- Closes the spring chamber of a mechanical gripper and guides the upper end of its push rod. Heights are from the joint with the body.
- Body: 42 x 30 mm, with a 25 mm bore on the rod's axis and M5 threads at (16.5, -9) and (-16.5, 9).
- Rod: 10 mm, in a pressed bush 12 x 6.
- A collar on the rod, pushed up by 100 N of spring, must stop 1.5 mm below the joint.
- At assembly the free spring holds this part 11.5 mm above the body. M5 x 16 cap screws, heads 5 mm high, must take hold there.
- The rod's head comes down to 11.7 mm above the joint.
- Some customers hang the gripper from here, with M5 screws at (16.5, 9) and (-16.5, -9).
- Dry, indoors; 1,000 a year.

The two cap screws decide the shape. Their corners are cut down to a 2.5 mm ledge, so an M5 x 16 reaches 13.5 mm below the joint, 2 mm more than the free spring lifts the cover. The heads then end at 7.5 mm, under the 8 mm top face. The other two corners keep their full height, which gives the customer's screws 8 mm of thread.

A spigot of 24.96 mm centres the cover in the 25 mm bore. It is 1.5 mm deep, and its end face is the stop for the collar. A boss 1 mm high brings the top to 9 mm, so the 6 mm bush sits 1 mm below the mouth and the rod's head still clears by 2.7 mm.

I mill it from 6061-T6 flat bar and anodise it. Spigot and bush seat are cut in one set-up, because any offset between them would tilt the rod.

The part in OpenSCAD (millimetres):

```openscad
// Cover.

$fn = 96;

eps = 0.01;

LEAD_IN = 0.3;
EDGE = 0.2;  // chamfer on the top rim and on the mounting threads
BODY_W = 42;
BODY_T = 30;
BORE_D = 25;
MOUNT_THREAD = 5;
COVER_H = 8;
COVER_LEDGE = 2.5;
COVER_CORNER = 0.5;
COVER_SCREW_X = 16.5;
COVER_SCREW_Y = 9;
COVER_SCREW_HOLE = 5.5;
COVER_RELIEF_R = 5;
BOSS_D = 21;
BOSS_H = 1;
BOSS_BLEND = 0.5;
SPIGOT_D = BORE_D - 0.04;
SPIGOT_H = 1.5;
BUSH_D = 12;
SIDES = [-1, 1];
COVER_SCREWS = [for (s = SIDES) [s * COVER_SCREW_X, -s * COVER_SCREW_Y]];
COVER_MOUNTS = [for (s = SIDES) [s * COVER_SCREW_X, s * COVER_SCREW_Y]];

module body() {
    hull()
        for (x = SIDES, y = SIDES)
            translate([x * (BODY_W / 2 - COVER_CORNER), y * (BODY_T / 2 - COVER_CORNER), 0]) {
                cylinder(r = COVER_CORNER, h = COVER_H - EDGE);
                cylinder(r = COVER_CORNER - EDGE, h = COVER_H);
            }
}

// two corners are relieved for the screws' heads
module reliefs() {
    r = COVER_RELIEF_R;
    for (p = COVER_SCREWS)
        translate([p.x + sign(p.x) * r, p.y + sign(p.y) * r, COVER_LEDGE])
            linear_extrude(COVER_H)
                offset(r = r)
                    square(2 * r, center = true);
}

module boss() {
    root = 1;  // depth sunk into the body
    translate([0, 0, COVER_H])
        rotate_extrude()
            hull() {
                translate([0, -root])
                    square([BOSS_D / 2, root + BOSS_H - BOSS_BLEND]);
                translate([0, -root])
                    square([BOSS_D / 2 - BOSS_BLEND, root + BOSS_H]);
                translate([BOSS_D / 2 - BOSS_BLEND, BOSS_H - BOSS_BLEND])
                    circle(BOSS_BLEND);
            }
}

module spigot() {
    root = 1;  // depth sunk into the body
    r = SPIGOT_D / 2;
    rotate_extrude()
        polygon([
            [0, -SPIGOT_H],
            [r - LEAD_IN, -SPIGOT_H],
            [r, -SPIGOT_H + LEAD_IN],
            [r, root],
            [0, root]
        ]);
}

module bush_bore() {
    r = BUSH_D / 2;
    top = COVER_H + BOSS_H;
    rotate_extrude()
        polygon([
            [0, -SPIGOT_H - eps],
            [r + LEAD_IN + eps, -SPIGOT_H - eps],
            [r, -SPIGOT_H + LEAD_IN],
            [r, top - LEAD_IN],
            [r + LEAD_IN + eps, top + eps],
            [0, top + eps]
        ]);
}

module mount_hole() {
    r = MOUNT_THREAD / 2;
    rotate_extrude()
        polygon([
            [0, -eps],
            [r, -eps],
            [r, COVER_H - EDGE],
            [r + EDGE + eps, COVER_H + eps],
            [0, COVER_H + eps]
        ]);
}

difference() {
    union() {
        difference() {
            body();
            reliefs();
        }
        boss();
        spigot();
    }
    bush_bore();
    for (p = COVER_SCREWS)
        translate([p.x, p.y, -eps])
            cylinder(d = COVER_SCREW_HOLE, h = COVER_H + 2 * eps);
    for (p = COVER_MOUNTS)
        translate([p.x, p.y, 0])
            mount_hole();
}
```
